The stroke of a tool grinder's table ends when one of two adjustable dogs on its front face meets a fixed stop on the saddle below, and this happens many times for every cutter. The stop stands on the saddle's flat top, in front of the table: each dog strikes it from its own side with a sprung plunger, whose 10 mm rounded head has its axis 17 mm above that top and 6 mm in front of the table's face, and the hand drive can push with 173 N. The table's face slides past behind the stop, an oiler begins 31 mm in front of that face, and an upper table swings across 61 mm above the saddle's top; the place is open to hands and dry grinding dust, and 300 stops are needed a year.

A plain upright block does this: C45, 35 mm along the table, 14 mm deep and 49 mm high, milled from bar. It stands 2 mm clear of the moving table and reaches to 16 mm in front of it, so the whole flat tip of each plunger lands on steel. Its top stays 12 mm under the swinging table.

The push tips the block by only 173 N x 17 mm = 2.9 N m. Two M6 screws pass down through its full height, 18 mm apart along the stroke, which is the direction of the tipping. Their heads are sunk 8 mm, so nothing stands up where hands work. The 11 mm counterbores leave 1.5 mm of wall in the 14 mm depth.

The plungers would soon knock paint off the two ends. Chrome plating stays on there and keeps the bare block from rusting.

The model, in OpenSCAD:

```openscad
// Stop block.

$fn = 96;

eps = 0.01;

CLEAR = 6.6;         // M6 screw
COUNTERBORE = 11;
SUNK = 8;
STOP_BLOCK = [35, 14, 49];
STOP_SCREW_X = 9;
CHAMFER = 0.5;

// A box standing on z = 0, with its top edges chamfered.
module chamfered_box(size, c) {
    hull() {
        translate([-size.x / 2, -size.y / 2, 0])
            cube([size.x, size.y, size.z - c]);
        translate([-size.x / 2 + c, -size.y / 2 + c, 0])
            cube([size.x - 2 * c, size.y - 2 * c, size.z]);
    }
}

// A through hole with its counterbore, going down from z = 0.
module counterbored(d, bore, sunk, depth) {
    translate([0, 0, -depth - eps])
        cylinder(d = d, h = depth + 2 * eps);
    translate([0, 0, -sunk])
        cylinder(d = bore, h = sunk + eps);
}

difference() {
    chamfered_box(STOP_BLOCK, CHAMFER);
    for (side = [-1, 1])
        translate([side * STOP_SCREW_X, 0, STOP_BLOCK.z])
            counterbored(CLEAR, COUNTERBORE, SUNK, STOP_BLOCK.z);
}
```
